In a robot joint, this part divides the motor from its strain wave gear. Heights are from the front face of the motor housing, toward the gear.

- Motor housing: bore 100.05 mm, flange 140 mm, twelve M6 positions evenly on a 120 mm circle. The windings end at −7 mm.
- Rotor bearing: 30 x 42 x 7 mm, between −6 and +1 mm, pushed in from the motor's side.
- The gear's fixed ring: 135 mm outside, its face at +4 mm, with twelve 6.6 mm holes on the 120 mm circle.
- Inside that ring, gear parts up to 102 mm across turn from +4 mm on.
- Ring and bearing must be concentric within 0.025 mm.
- Peak torque on the ring: 650 N m.
- 200 a year.

Concentricity rules here, so one turned piece has both seats: 42.02 mm for the bearing and a 135.01 mm recess, 3 mm deep, for the gear's ring. A 100 mm spigot centres the plate in the motor housing.

The middle is 9 mm thick, from −6 to +3 mm. That leaves 1 mm to the windings and 1 mm to the turning gear. A 2 mm shoulder with a 38 mm bore stops the bearing's outer ring and stays clear of the inner one.

Under the gear's ring the flange is 4 mm thick and is clamped flat between its neighbours. Twelve screws of about 9 kN at 60 mm radius hold 12 × 9,000 × 0.12 × 0.06 = 778 N m by friction, against 650. The plate itself is hardly bent, so 6061 is strong enough and light. The twelve 6.6 mm holes are drilled in a jig, and the plate is left bare, as it lies inside the sealed joint.

The model, in CadQuery:

```python
"""Large bearing plate."""

import math
import cadquery as cq

ball = (30, 42, 7)  # bore, outside, width
frame = 40  # strain wave gear: pitch circle in tenths of an inch
spline = (135, 17, 120, 6)  # circular spline: outside, width, bolt circle, bolt
outer_d = 140
bolt_circle = 120
bolt = 6
stator_d = 100
flange_t = 9
plate_t = 4
LIP_H = 3
MOUNT_ANGLES = [a for a in range(0, 360, 30) if a % 90]
HOLD_ANGLES = (0, 90, 180, 270)
CLEAR = {3: 3.4, 4: 4.5, 5: 5.5, 6: 6.6, 8: 9, 10: 11}

pitch_d = frame * 2.54
spline_z = flange_t + plate_t
front_ball_z = spline_z - 3 - ball[2]


def circle(diameter, angles):
    return [(diameter / 2 * math.cos(math.radians(a)), diameter / 2 * math.sin(math.radians(a))) for a in angles]


def make_bearing_plate():
    """Carries the front rotor bearing and centres the circular spline, within 0.025 of the wave generator.
    z = 0 is the back of the motor housing's flange, flange_t (9 mm) behind its front face."""
    ball_d, seat_d, top = ball[1] + 0.02, spline[0] + 0.01, spline_z + LIP_H
    profile = [
        (ball_d / 2, front_ball_z + 0.4),
        (ball_d / 2 + 0.4, front_ball_z),
        (stator_d / 2 - 0.5, front_ball_z),
        (stator_d / 2, front_ball_z + 0.5),
        (stator_d / 2, flange_t),
        (outer_d / 2 - 0.3, flange_t),
        (outer_d / 2, flange_t + 0.3),
        (outer_d / 2, top - 0.5),
        (outer_d / 2 - 0.5, top),
        (seat_d / 2 + 0.4, top),
        (seat_d / 2, top - 0.4),
        (seat_d / 2, spline_z),
        ((pitch_d + 3) / 2, spline_z),
        ((pitch_d + 3) / 2, spline_z - 1),
        ((ball_d - 4) / 2, spline_z - 1),
        ((ball_d - 4) / 2, spline_z - 3),
        (ball_d / 2, spline_z - 3),
    ]
    seat = cq.Workplane("XY", origin=(0, 0, spline_z))
    return (
        cq.Workplane("XZ")
        .polyline(profile)
        .close()
        .revolve(360, (0, 0), (0, 1))
        .copyWorkplane(seat)
        .pushPoints(circle(bolt_circle, MOUNT_ANGLES))
        .hole(CLEAR[bolt])
        .copyWorkplane(seat)
        .pushPoints(circle(spline[2], HOLD_ANGLES))
        .hole(CLEAR[spline[3]])
    )


result = make_bearing_plate()
```
